- Job: hold a robot's bending wrist in a fork and house the two motors that drive it.
- Datum: wrist centre; x to the rear, z up, wrist axis across.
- Wrist: 54 wide, radius 41; its Ø65 nose swings ±120°.
- Far side, face at 40: reducer body Ø62, eight M3 on Ø69.
- Near side, face at 40: bearing cap Ø48, four M3 on Ø57.
- Motors, 38 square, lie across: one from the far side at x 90, 91 long; one from the near side at x 142.5, 79 long. Their plates take four M3, 24 x 70.
- Rear joint at x 222: pilot Ø36, six M4 on Ø52, Ø4 pin 26 above centre; an 11 mm harness enters on the axis.
- On top at x 170: a valve plate, 92 x 66.
- Small parts: a cover on each side, by seven M3; on the near side an M4 earth screw and a Ø4 pin that sets the wrist at zero; beside the harness a tie bracket, by one M3; underneath an M4 hole for a stay.
- Load: 5 kg, 80 beyond the wrist centre; roll torque 44 N m at peak.
- The motors can lose heat only through this part.
- 1,200 a year.

A fork, a motor room and a heat path in one piece point to an aluminium casting. Sand cores form the room and the fork gap; A356 carries the motors' heat to the outside.

The cheeks are 12 mm thick, from 28 to 40 mm off the middle. This leaves 1 mm beside the wrist and room for blind M3 threads 9 mm deep. Scoops of 34.5 mm radius at the fork's root let the Ø65 nose reach both ends of its swing.

Both side walls are open over about 61 mm of height, so each motor slides in from its own side and its plate screws land above and below. Top and bottom walls are about 6.5 mm; under the valve plate the top is milled down to 5 mm. The rear wall is 11 mm, for the six M4 threads.

Both sides are milled flat at 40 mm, which gives reducer, cap and motor plates common reference faces. Top, bottom and nose are drafted from the middle plane, where the mould parts.

The part in CadQuery (millimetres):

```python
"""Forearm."""

from math import cos, radians, sin, tan
import cadquery as cq

DRAFT = 1
STOCK = 2
LEAD_IN = 0.4
CHEEK_R, FOREARM_LENGTH, FOREARM_HALF_HEIGHT = 46, 222, 52.5
FOREARM_HALF = 40
FORK_HALF = 28
FORK_END = 48
SIDE_COVER_SCREWS = [(x, side * z) for x, z in ((27, 40.5), (133, 45.5), (215, 42)) for side in (1, -1)]
NOSE_SCREW = (-41.5, 0)
PORT_PLATE, PORT_PLATE_X, PORT_SEAT = (92, 66, 5), 170, 51
J5_BODY, J5_BOLTS = 62, 69
BELT_SPAN = {"J5": 90, "J6": 142.5}  # belts of 270 and 420
HARNESS_WAY = 20
TIE_SCREW = 14
TIE_FOOT = 17.5
TIE_WIDTH = 9
TIE_SINK = 3.2
PIN = 4
PIN_DEPTH = 5
PITCH = {3: 0.5, 4: 0.7}
CENTRE = [(0, 0)]


def polar(r, angle):
    return r * cos(radians(angle)), r * sin(radians(angle))


def circle_of(d, count):
    return [polar(d / 2, 360 * k / count) for k in range(count)]


def corners(width, height, about=(0, 0)):
    return [(about[0] + u * width / 2, about[1] + v * height / 2) for u, v in ((1, 1), (-1, 1), (-1, -1), (1, -1))]


def flipped(points):
    """The same places as seen from the opposite side."""
    return [(u, -v) for u, v in points]


J5_REFERENCE = polar(37, 160)
FOREARM_EARTH = (185, -37)
RING_SCREWS, RING_DOWEL = circle_of(52, 6), [(0, 26)]
FOREARM_STAY = (192, 24)  # a tapped hole in the underside
PORT_SCREWS = corners(76, 56, (PORT_PLATE_X, 0))
CAP_SCREWS = circle_of(57, 4)
TOP, NEAR, REAR = "XY", "XZ", "YZ"
UNDER = cq.Plane((0, 0, 0), (1, 0, 0), (0, 0, -1))
FAR = cq.Plane((0, 0, 0), (1, 0, 0), (0, 1, 0))
CHEEK_THREAD = 9  # depth of the blind threads in the fork's cheeks


def outline(points, radius):
    """A polygon with rounded corners."""
    return cq.Sketch().polygon(points + points[:1]).vertices().fillet(radius)


def window(side, size, top, floor, at=(0, 0)):
    width, height, corner = size
    return (
        cq.Workplane(side)
        .workplane(offset=floor)
        .center(*at)
        .placeSketch(cq.Sketch().rect(width, height).vertices().fillet(corner))
        .extrude(top + 0.5 - floor)
    )


def spun(side, points, at):
    """A profile of (radius, z) revolved about the side's normal at each place."""
    tool = cq.Workplane("XZ").polyline(points).close().revolve(360, (0, 0, 0), (0, 1, 0)).val()
    return cq.Workplane(side).pushPoints(at).eachpoint(lambda loc: tool.moved(loc), True)


def seat(side, d, top, floor):
    r = d / 2
    return spun(side, [
        (0, top + 0.5), (r + LEAD_IN, top + 0.5), (r + LEAD_IN, top),
        (r, top - LEAD_IN), (r, floor), (0, floor),
    ], CENTRE)


def tap(side, d, top, floor, at):
    r, core = d / 2, d / 2 - PITCH[d] / 2
    end = floor - 2 * PITCH[d]
    return spun(side, [
        (0, top), (r, top), (r, floor), (core, floor), (core, end), (0, end - core * tan(radians(20))),
    ], at)


def ream(side, d, top, floor, at):
    r, core = d / 2, d / 2 - 0.1
    end = floor - 0.8
    return spun(side, [
        (0, top), (r, top), (r, floor), (core, floor), (core, end), (0, end - core * tan(radians(20))),
    ], at)


def forearm_skin():
    """A side profile that is drafted both ways from the parting plane y = 0."""
    r, high, end = CHEEK_R, FOREARM_HALF_HEIGHT, FOREARM_LENGTH + 3
    lean = 3
    x, z = polar(r, 90 + lean)
    knee = x + (high - z) / tan(radians(lean))
    reach = 600 * tan(radians(lean / 2))  # from the knee to the ends of its rounding
    u, v = knee - reach * cos(radians(lean)), high - reach * sin(radians(lean))
    return (
        cq.Workplane(NEAR)
        .moveTo(x, z)
        .threePointArc((-r, 0), (x, -z))
        .lineTo(u, -v)
        .tangentArcPoint((knee + reach, -high), relative=False)
        .lineTo(end, -high)
        .lineTo(end, high)
        .lineTo(knee + reach, high)
        .tangentArcPoint((u, v), relative=False)
        .close()
        .extrude(FOREARM_HALF, taper=DRAFT)
        .mirror("XZ", union=True)
    )


def scoop(turn, front):
    return (
        cq.Workplane("XY", origin=(0, 0, 20))
        .moveTo(0, 34.5)
        .threePointArc((-34.5 * front, 0), (0, -34.5))
        .lineTo(40 * front, -34.5)
        .lineTo(40 * front, 34.5)
        .close()
        .extrude(90)
        .rotate((0, 0, 0), (0, 1, 0), turn)
    )


# the room inside, open at both sides, with a boss for the stay
side_opening = (
    cq.Workplane(NEAR)
    .placeSketch(outline([(66, -22), (74, -31), (210, -31), (210, 31), (74, 31), (66, 22)], 6))
    .extrude(66, taper=DRAFT)
    .mirror("XZ", union=True)
)
room = (
    cq.Workplane(NEAR, origin=(0, 31, 0))
    .placeSketch(outline([(55, -8), (86, -44), (130, -46), (211, -46), (211, 46), (130, 46), (86, 44), (55, 8)], 6))
    .extrude(62)
    .union(side_opening)
    .cut(cq.Workplane("XY", origin=(*FOREARM_STAY, -47)).circle(8).extrude(7))
)

gap = FORK_HALF - STOCK
fork = (
    # scoops for the wrist's nose at both ends of its swing
    scoop(35, -1)
    .union(scoop(145, 1))
    .cut(cq.Workplane(NEAR, origin=(0, 50, 0)).circle(CHEEK_R + 0.5).extrude(100))
    .union(
        cq.Workplane("XY", origin=(0, 0, -70))
        .placeSketch(outline([(-75, -gap), (FORK_END - STOCK, -gap), (FORK_END - STOCK, gap), (-75, gap)], 9))
        .extrude(140)
    )
    .intersect(cq.Workplane("XY").box(185, 100, 140).translate((17.5, 0, 0)))
    # drafted bores through the cheeks
    .union(
        cq.Workplane("XY")
        .polyline([(0, -62), (20, -62), (21, 0), (20, 62), (0, 62)])
        .close()
        .revolve(360, (0, 0, 0), (0, 1, 0))
    )
)

link = forearm_skin().cut(room).cut(fork)

# far side: J5 seat, bearing cap seat, cheek screws and side screws
link = (
    link
    .cut(seat(FAR, J5_BODY, FOREARM_HALF, 24))
    .cut(seat(FAR, 48, -FORK_HALF + STOCK, -FOREARM_HALF - 3))
    .cut(tap(FAR, 3, FOREARM_HALF, FOREARM_HALF - CHEEK_THREAD, circle_of(J5_BOLTS, 8) + [NOSE_SCREW]))
    .cut(tap(FAR, 3, FOREARM_HALF, 29.8, corners(24, 70, (BELT_SPAN["J5"], 0)) + SIDE_COVER_SCREWS))
)

# near side: cheek screws, side screws, earth screw and J5 reference
link = (
    link
    .cut(tap(NEAR, 3, FOREARM_HALF, FOREARM_HALF - CHEEK_THREAD, CAP_SCREWS + [NOSE_SCREW]))
    .cut(tap(NEAR, 3, FOREARM_HALF, 29.8, corners(24, 70, (BELT_SPAN["J6"], 0)) + SIDE_COVER_SCREWS))
    .cut(tap(NEAR, 4, FOREARM_HALF, 29.5, [FOREARM_EARTH]))
    .cut(ream(NEAR, PIN, FOREARM_HALF, FORK_HALF - STOCK - 1, [J5_REFERENCE]))
)

# top: fork, port plate seat, valve opening and port plate screws
link = (
    link
    .cut(window(TOP, (FORK_END + 62, 2 * FORK_HALF, 10), 47, -47, ((FORK_END - 62) / 2, 0)))
    .cut(window(TOP, (PORT_PLATE[0] + 1, PORT_PLATE[1] + 1, 5.5), 53, PORT_SEAT, (PORT_PLATE_X, 0)))
    .cut(window(TOP, (80, 47, 5), PORT_SEAT, 44, (167, 0)))
    .cut(tap(TOP, 3, PORT_SEAT, 43, PORT_SCREWS))
)

# rear: face, ring pilot, and the harness way with its edge chamfered
pilot = FOREARM_LENGTH - 3
way = HARNESS_WAY / 2
link = (
    link
    .cut(window(REAR, (104, 130, 10), FOREARM_LENGTH + 4, FOREARM_LENGTH))
    .cut(seat(REAR, 36, FOREARM_LENGTH, pilot))
    .cut(spun(REAR, [
        (0, pilot + 0.5), (way + 1, pilot + 0.5), (way + 1, pilot), (way, pilot - 1),
        (way, 209), (0, 209 - way * tan(radians(20))),
    ], CENTRE))
)

# the pocket and thread for a tie bracket's foot, beside the harness way
tie_floor, tie_length = pilot - TIE_SINK, 16
link = (
    link
    .cut(window(REAR, (tie_length, TIE_WIDTH + 0.3, 3.1), pilot, tie_floor, (TIE_FOOT + 0.3 - tie_length / 2, 0)))
    .cut(tap(REAR, 3, tie_floor, tie_floor - 6, [(TIE_SCREW, 0)]))
)

# ring screws and dowel, and the hole for a stay
link = (
    link
    .cut(tap(REAR, 4, FOREARM_LENGTH, 209, RING_SCREWS))
    .cut(ream(REAR, PIN, FOREARM_LENGTH, FOREARM_LENGTH - PIN_DEPTH, RING_DOWEL))
    .cut(tap(UNDER, 4, FOREARM_HALF_HEIGHT, FOREARM_HALF_HEIGHT - 8, flipped([FOREARM_STAY])))
)

result = link
```
